Under a balcony battery sits a plastic connector for an extension unit, and the joint between its flange and the cast housing's floor must keep out water and dust to IP65. From the connector's centre, the flange is 78 × 36 mm with 5 mm corners and only 3 mm thick, and both it and the milled seat below it are open over 54 × 22 mm with 5 mm corners. M3 screws pull them together at (±34, ±13), where metal inserts with a 4.6 mm knurl stand 1.4 mm proud of the flange and meet the seat; the joint sees −15 to 40 °C, and 50,000 seals are needed a year.

The flange is thin plastic and has a screw only at each corner, 68 mm apart along its length. Solid rubber would need enough force to bow it between the screws. Closed-cell EPDM sponge closes under a light press and lets no water through its cells, and it stays soft in frost.

The sheet is 2 mm thick. The inserts stop the flange 1.4 mm above the seat, so the squeeze is 0.6 / 2 = 30% however hard the screws are turned.

The outline follows the flange, and the opening follows the connector's mouth. That leaves a sealing band 7 mm wide along the long sides and 12 mm at the ends. The four holes are 3.5 mm, smaller than the inserts, so the sponge grips them. All of it is flat, so it is die-cut.

The model, in build123d:

```python
"""Stacking gasket."""

import math
from build123d import *

STACK_MOUTH = (54, 22)
STACK_FLANGE = (78, 36)
STACK_R = 5
SPONGE = 2
SPONGE_HOLE = 3.5
STACK_HOLES = [(x, y) for x in (-34, 34) for y in (-13, 13)]
BOARD_HOLE = 3.2


def tan(degrees):
    return math.tan(math.radians(degrees))


def level(z):
    """Sketch in x and y."""
    return Plane.XY.offset(z)


def rect(w, h, r=0, u=0, v=0):
    return span(u - w / 2, u + w / 2, v - h / 2, v + h / 2, r)


def span(u0, u1, v0, v1, r=0):
    return [(u0, v0, r), (u1, v0, r), (u1, v1, r), (u0, v1, r)]


def outline(plane, corners, inset=0.0):
    """The face within corners (u, v, radius), moved inward by inset."""
    if sum(a[0] * b[1] - a[1] * b[0] for a, b in zip(corners, corners[1:] + corners[:1])) < 0:
        corners = corners[::-1]
    points, turns, edges = [Vector(c[0], c[1]) for c in corners], [], []
    for k, corner in enumerate(corners):
        a, b = (points[k] - points[k - 1]).normalized(), (points[(k + 1) % len(points)] - points[k]).normalized()
        half = math.atan2(a.cross(b).Z, a.dot(b)) / 2
        way, inward = math.copysign(1, half), Vector(-(a + b).Y, (a + b).X).normalized()
        tip = points[k] + inward * (inset / math.cos(half))
        r = max(corner[2] - way * inset, 0.3) if any(corner[2:]) else 0
        reach = r * abs(math.tan(half))
        turns.append((tip - a * reach, tip + inward * (way * r * (1 / math.cos(half) - 1)), tip + b * reach, r))
    for k, (start, middle, end, r) in enumerate(turns):
        if (start - turns[k - 1][2]).length > 1e-6:
            edges.append(Edge.make_line(turns[k - 1][2], start))
        if r:
            edges.append(Edge.make_three_point_arc(start, middle, end))
    return plane * Face(Wire(edges))


def flank(a, b):
    """The face between two like edges."""
    if a.geom_type == GeomType.LINE:
        return Face(Wire.make_polygon([a @ 0, a @ 1, b @ 1, b @ 0]))
    if (b.arc_center - a.arc_center).cross(a.normal()).length > 1e-6:
        return Face.make_surface_from_curves(a, b)
    return Face.revolve(Edge.make_line(a @ 0, b @ 0), math.degrees(a.length / a.radius), Axis(a.arc_center, (a @ 0 - a.arc_center).cross(a % 0)))


def tapered(wide, narrow, mode=Mode.ADD):
    """The solid between two like outlines, with flat and conical sides."""
    add(Solid(Shell([wide, narrow, *map(flank, wide.edges(), narrow.edges())])), mode=mode)


def prism(corners, plane, start, end, draft=0, inset=0.0, mode=Mode.ADD):
    """Extrudes an outline from start to end; a positive draft narrows it on the way."""
    face, way = outline(plane(start), corners, inset), plane(end).origin - plane(start).origin
    if draft:
        tapered(face, outline(plane(end), corners, inset + way.length * tan(draft)), mode)
    else:
        extrude(face, way.length, dir=way.normalized(), mode=mode)


def plate(size, thickness, r=1, holes=(), d=BOARD_HOLE):
    with BuildPart() as sheet:
        with BuildSketch():
            RectangleRounded(*size, r)
            if holes:
                with Locations(*holes):
                    Circle(d / 2, mode=Mode.SUBTRACT)
        extrude(amount=thickness)
    return sheet.part


with BuildPart() as gasket:
    add(plate(STACK_FLANGE, SPONGE, STACK_R, STACK_HOLES, SPONGE_HOLE))
    prism(rect(*STACK_MOUTH, STACK_R), level, 0, SPONGE, mode=Mode.SUBTRACT)

result = gasket.part
```
